Under the cutting point of a tube laser lies a loose trough of 3 mm steel that catches hot slag and the spent beam, and this piece closes one of its ends. The trough is 224 mm wide and 80 mm high outside, open at the top, with outer bottom corners of 6 mm radius. Someone in work gloves lifts it out by its two ends with up to 30 kg inside, about 180 N at each end with the trough's own weight, and there is no room for anything that stands out beyond the ends; 400 pieces a year.

The end has to be tight against slag and serve as the handle, since nothing may project.

It is a flat plate of 3 mm S235, the same thickness as the trough, so both weld alike and stand the heat alike. The laser cuts the outline to the trough's outer section, 224 × 80 mm with 6 mm bottom corners, and the weld runs round the outside.

The grip is a slot of 100 × 24 mm with rounded ends, which takes gloved fingers. It sits high, with 12 mm of plate above it. That band carries 180 × 100 / 8 = 2250 N mm on 72 mm³, or 31 MPa. Below the slot 44 mm of plate remain, so slag can lie 41 mm deep on the trough's 3 mm floor before it reaches the opening.

CAD program (FreeCAD, mm):

```python
"""Slag tray end. z counts from the workshop floor; the trough's underside lies at 240."""

import FreeCAD as App
import Part
from FreeCAD import Vector

TRAY_T = 3
TB_BEAM = (100, 200, 8)
TB_Z = 300
TB_BOTTOM = TB_Z - TB_BEAM[1] / 2
TB_CROSS = (100, 40, 5)
SLAG_HALF = 112
SLAG_TOP = 320


def edges_along_y(shape):
    """The edges that run through the sheet's thickness, which is centred on y = 0."""
    return [e for e in shape.Edges if abs(e.CenterOfMass.y) < 1e-6]


TB_CROSS_TOP = TB_BOTTOM + TB_CROSS[1]

plate = Part.makeBox(2 * SLAG_HALF, TRAY_T, SLAG_TOP - TB_CROSS_TOP, Vector(-SLAG_HALF, -TRAY_T / 2, TB_CROSS_TOP))
bottom_corners = [e for e in edges_along_y(plate) if abs(e.CenterOfMass.z - TB_CROSS_TOP) < 1e-6]
plate = plate.makeFillet(2 * TRAY_T, bottom_corners)

# hand hold
hold = Part.makeBox(100, TRAY_T, 24, Vector(-100 / 2, -TRAY_T / 2, SLAG_TOP - 24 - 24 / 2))
hold = hold.makeFillet(11, edges_along_y(hold))

result = plate.cut(hold)
Part.show(result)
```
